A small worm gearmotor turns a ball launcher by walking round a fixed gear. Design the toothed part on the motor's shaft.

Fixed gear: 80 teeth, module 1.5, 20 degrees, 12 mm wide. Its axis is parallel to the motor's and 75 mm away. Its lower face is 5 mm above the motor's face.

Motor shaft: 8 mm, standing 27 mm out of that face, with a flat 1 mm deep that starts 5 mm up.

The motor gives 3.5 N m. When somebody shoves the launcher, a clutch in the gear slips at 24 N m, which puts 6 N m on this part. It must come off with the motor in place. It runs dry, indoors, in short moves. One per machine, 1,000 machines a year.

Centre distance and module leave one answer: 2 × 75 / 1.5 - 80 = 20 teeth, a ratio of 4. The clutch's slip sets the load, 6 N m / 15 mm = 400 N at the teeth. Over 12 mm of width that bends them with about 70 MPa, which C45 carries without hardening.

The blank is turned and the teeth are hobbed, 0.1 mm thin so that they run with some backlash. Above them stands a hub of 22 mm, 12 mm long. It is smaller than the teeth's root circle of 26 mm, so the hob runs out freely over it.

The 8 mm bore goes right through. One M5 set screw, halfway up the hub, presses on the shaft's flat. There it lies above the fixed gear, where a key can reach it.

The model, in CadQuery:

```python
"""Pinion. Its lower face lies on z = 0, 5 mm above the motor's face."""

from math import acos, cos, degrees, radians, sin, tan
import cadquery as cq


def sind(angle):
    return sin(radians(angle))


def cosd(angle):
    return cos(radians(angle))


def polar(centre, radius, angle):
    return (centre[0] + radius * cosd(angle), centre[1] + radius * sind(angle))


GEAR_W = 12
MODULE = 1.5
PINION_TEETH = 20
BACKLASH = 0.1
PINION_BLANK = dict(steps=[(MODULE * (PINION_TEETH + 2), GEAR_W), (22, 12)], bores=[(8, GEAR_W + 12)])


def gear_section(teeth):
    """An involute spur gear of 20 degrees, with a tooth on +x."""
    pitch = MODULE * teeth / 2
    base, tip, root = pitch * cosd(20), pitch + MODULE, pitch - 1.25 * MODULE
    involute = lambda r: degrees(tan(acos(base / r)) - acos(base / r))
    half = lambda r: 90 / teeth - degrees(BACKLASH / 2 / pitch) + involute(pitch) - involute(max(r, base))
    radii = [max(root, base) + (tip - max(root, base)) * (k / 4) ** 1.5 for k in range(5)]
    gear = cq.Workplane("XY").moveTo(*polar((0, 0), root, -half(root)))
    for middle in (360 * k / teeth for k in range(teeth)):
        rising = [polar((0, 0), r, middle - half(r)) for r in radii]
        falling = [polar((0, 0), r, middle + half(r)) for r in reversed(radii)]
        if root < base:
            gear = gear.lineTo(*rising[0])
        gear = (
            gear.spline(rising[1:], includeCurrent=True)
            .threePointArc(polar((0, 0), tip, middle), falling[0])
            .spline(falling[1:], includeCurrent=True)
        )
        if root < base:
            gear = gear.lineTo(*polar((0, 0), root, middle + half(root)))
        gear = gear.threePointArc(
            polar((0, 0), root, middle + 180 / teeth),
            polar((0, 0), root, middle + 360 / teeth - half(root)),
        )
    return gear.close()


PINION_SCREW_Z = GEAR_W + 6

(hub_d, hub_l), (bore, _) = PINION_BLANK["steps"][1], PINION_BLANK["bores"][0]

# The set screw's hole goes through one wall of the hub only.
screw_hole = cq.Workplane("YZ", origin=(0, 0, PINION_SCREW_Z)).circle(5 / 2).extrude(20)

result = (
    gear_section(PINION_TEETH)
    .extrude(GEAR_W)
    .union(cq.Workplane("XY").circle(hub_d / 2).extrude(GEAR_W + hub_l))
    .cut(cq.Workplane("XY").circle(bore / 2).extrude(GEAR_W + hub_l))
    .cut(screw_hole)
)
```
